The shaft turns a small worm in a toy cart's distance meter at up to 860 rpm, dry, and has to be keyed to what it carries. From the cart's middle plane outward on each side, a worm with a sliding cross hole reaches 7.7 mm, a beam with a 4.9 mm round bearing hole fills 7.9 to 15.7 mm, and a half bush that grips the shaft fills 15.9 to 19.9 mm; its cross hole is 1.90 mm across the arms and 4.62 mm between the two gripping tips. A rubber belt pulls on one half bush with 0.3 N, a wheel stands 27.5 mm out on each side, a child assembles it by hand, and 50,000 are needed a year.

One section has to run in a round hole and also key into cross holes. A cross with rounded tips does both: 4.7 mm over the tips runs in the 4.9 mm hole with 0.2 mm of play, and ribs of 1.86 mm enter the 1.90 mm arms. Against the 4.62 mm grip the tips are 0.08 mm tight.

The load of 0.3 N is nothing for this section, so bending does not size it. Dry running does, and acetal slides well on plain moulded holes and hardly changes size in damp air.

The length is 39.8 mm, which ends flush with both half bushes and stays 7.6 mm clear of the wheels. The ends are rounded by 0.6 mm, so a child finds the holes easily. Root fillets of 0.4 mm soften the inner corners.

It is injection moulded, parted along its length. The thin ribs cool evenly and stay straight, where a solid round bar would sink.

The model, in FreeCAD:

```python
"""Worm shaft."""

import math

import FreeCAD as App
import Part
from FreeCAD import Vector

PITCH = 8.0
GAP = 0.2  # between neighbours on the grid
AXLE_D, AXLE_RIB, AXLE_ROOT_R = 4.7, 1.86, 0.4  # runs in a 4.9 round hole with 0.2 of play
AXLE_END = 0.6  # rounding


def length_of(modules):
    """An element's length for so many steps of the grid."""
    return modules * PITCH - GAP


def cross(length, d=AXLE_D, rib=AXLE_RIB, corner_r=AXLE_ROOT_R):
    """A bar of the kit's axle section, its ribs left long, reaching length each way."""
    bar = Part.makeBox(2 * d, rib, 2 * length, Vector(-d, -rib / 2, -length))
    bar = bar.fuse(Part.makeBox(rib, 2 * d, 2 * length, Vector(-rib / 2, -d, -length)))
    bar = bar.removeSplitter()
    roots = [e for e in bar.Edges if math.hypot(e.CenterOfMass.x, e.CenterOfMass.y) < rib]
    return bar.makeFillet(corner_r, roots)


modules = 5

length = length_of(modules)
shaft = Part.makeCylinder(AXLE_D / 2, length, Vector(0, 0, -length / 2))
shaft = shaft.makeFillet(AXLE_END, [e for e in shaft.Edges if isinstance(e.Curve, Part.Circle)])
shaft.rotate(Vector(0, 0, 0), Vector(0, 0, 1), 45)  # the seam lies between two ribs
shaft = shaft.common(cross(length))

result = shaft
Part.show(result)
```
